This panel closes the back of a control cabinet and carries its services. The opening is 820 wide and 525 high, between posts whose slots run 20 mm in from the outer face. Slot nuts M6 sit in them 200 above and below the middle.

From the panel's centre, x to the right as seen from inside and y up, it carries:
- an M20 cable gland at (230, -190)
- a 22 mm main switch at (230, 205)
- an M14 air fitting at (380, -120)
- an air regulator of 0.4 kg outside, on two M4 screws at (325 ± 28, 60)

Fitters must reach the wiring from behind. A flat cover of 528 x 448, centred at (-90, 0), closes that access from outside. Its M4 screws are at x -310, -90 and 130, y ±212, and at x -342 and 162, y 0. The panel needs an earth bond. We build 60 a year.

Nearly half of this panel is holes, so laser-cut and folded sheet suits it: 1.2 mm DC01, powder-coated with the earth stud masked. The model leaves that stud out: it is M6 x 12, welded to the inside at (376, -42.5) before coating.

It measures 819.4 x 524 mm. The 30 mm side flanges reach past the post slots, and their 6.6 mm holes lie 20 mm in, so the M6 screws go in from inside and nothing shows. With only 0.3 mm of gap on each side, the flanges spring out to the posts as the screws pull. The top and bottom edges carry no screws and get 12 mm lips for stiffness.

The access opening is 480 x 400 mm with 12 mm corners. The cover laps it by 24 mm all round, and its screws run in the middle of that lap. Sheet of 1.2 mm is too thin for M4 threads, so cover and regulator get clinch nuts in 5.4 mm holes. Gland, switch and air fitting clamp the sheet with their own threads and need only plain holes of 20.5, 22.5 and 14.5 mm.

The model, in FreeCAD:

```python
"""Rear panel."""

import math
import FreeCAD as App
import Part
from FreeCAD import Vector


def grid(us, vs):
    return [(u, v) for u in us for v in vs]


def pair(half, middle=0):
    return (middle - half, middle + half)


def row(count, pitch, middle=0):
    return [middle + (k - (count - 1) / 2) * pitch for k in range(count)]


CLEAR = {3: 3.4, 4: 4.5, 5: 5.5, 6: 6.6, 8: 9, 10: 11}
CLINCH = {4: (5.4, 7.9, 2), 6: (8.7, 11, 4)}  # self-clinching nuts: hole, body, height
PROFILE = 40
HALF = PROFILE / 2
WIDTH = 900
FRAME_Z = 110
SPAN = WIDTH - 2 * PROFILE
LOW_RAIL_Z = FRAME_Z + HALF
DECK_RAIL_Z = 695
SKIN_T = 1.2
PANEL_FLANGE = 30
PANEL_LIP = 12
BAY_H = DECK_RAIL_Z - LOW_RAIL_Z - PROFILE
PANEL_W, PANEL_H = SPAN - 0.6, BAY_H - 1  # the flanges spring out to the profiles
PANEL_SCREWS = grid(pair(200), [HALF])
GLAND_AT, ISOLATOR_AT, AIR_INLET_AT, REGULATOR_AT = (230, -190), (230, 205), (380, -120), (325, 60)  # rear panel
HATCH, HATCH_X, HATCH_LAP = (480, 400), -90, 24  # access opening, and the cover's lap round it
HATCH_SCREWS = grid(row(3, 220), pair((HATCH[1] + HATCH_LAP) / 2)) + grid(pair((HATCH[0] + HATCH_LAP) / 2), [0])
AIR_HOLES = grid(pair(28), [0])
ALONG = {"X": Vector(1, 0, 0), "Y": Vector(0, 1, 0), "Z": Vector(0, 0, 1)}


def point(axis, spot, along):
    """The point at `along` on an axis; spot gives its other two coordinates in the order x, y, z."""
    u, v = spot
    return Vector(*{"X": (along, u, v), "Y": (u, along, v), "Z": (u, v, along)}[axis])


def shifted(spots, du=0, dv=0):
    return [(u + du, v + dv) for u, v in spots]


def block(xs, ys, zs):
    return Part.makeBox(xs[1] - xs[0], ys[1] - ys[0], zs[1] - zs[0], Vector(xs[0], ys[0], zs[0]))


def holes(shape, axis, spots, d, start, end):
    return shape.cut([Part.makeCylinder(d / 2, end - start, point(axis, spot, start), ALONG[axis]) for spot in spots])


def flange(side, at, span, high, t):
    """A square bend of radius t and its leg, on a sheet that lies from z = 0 to t and ends 2 t short of the leg's outside, `at`."""
    out, axis = (1 if side[0] == "+" else -1), ("Y" if side[1] == "X" else "X")

    def spot(inward, z):
        return point(axis, (at - inward * out, z), span[0])

    def bend(r):
        middle = r * math.sqrt(0.5)
        return Part.Arc(spot(2 * t, 2 * t - r), spot(2 * t - middle, 2 * t - middle), spot(2 * t - r, 2 * t)).toShape()

    profile = Part.Wire([
        bend(2 * t),
        Part.LineSegment(spot(0, 2 * t), spot(0, high)).toShape(),
        Part.LineSegment(spot(0, high), spot(t, high)).toShape(),
        Part.LineSegment(spot(t, high), spot(t, 2 * t)).toShape(),
        bend(t),
        Part.LineSegment(spot(2 * t, t), spot(2 * t, 0)).toShape(),
    ])
    return Part.Face(profile).extrude(ALONG[axis] * (span[1] - span[0]))


def pan(wide, high, t, side_flange, end_flange):
    """A sheet with all four edges folded up."""
    xs, ys = pair(wide / 2 - 2 * t), pair(high / 2 - 2 * t)
    flanges = []
    for sign, way in (("-", -1), ("+", 1)):
        flanges.append(flange(sign + "X", way * wide / 2, ys, side_flange, t))
        flanges.append(flange(sign + "Y", way * high / 2, xs, end_flange, t))
    return block(xs, ys, (0, t)).multiFuse(flanges).removeSplitter()


REAR_NUTS = shifted(HATCH_SCREWS, HATCH_X) + shifted(AIR_HOLES, *REGULATOR_AT)

panel = pan(PANEL_W, PANEL_H, SKIN_T, PANEL_FLANGE, PANEL_LIP)
panel = holes(panel, "X", PANEL_SCREWS, CLEAR[6], *pair(SPAN / 2))
panel = holes(panel, "Z", [GLAND_AT], 20.5, 0, SKIN_T)
panel = holes(panel, "Z", [ISOLATOR_AT], 22.5, 0, SKIN_T)
panel = holes(panel, "Z", [AIR_INLET_AT], 14.5, 0, SKIN_T)
panel = holes(panel, "Z", REAR_NUTS, CLINCH[4][0], 0, SKIN_T)
hatch = block(pair(HATCH[0] / 2, HATCH_X), pair(HATCH[1] / 2), (0, SKIN_T))
hatch = hatch.makeFillet(12, [e for e in hatch.Edges if e.BoundBox.ZLength > SKIN_T / 2])
panel = panel.cut(hatch)

result = panel
Part.show(result)
```
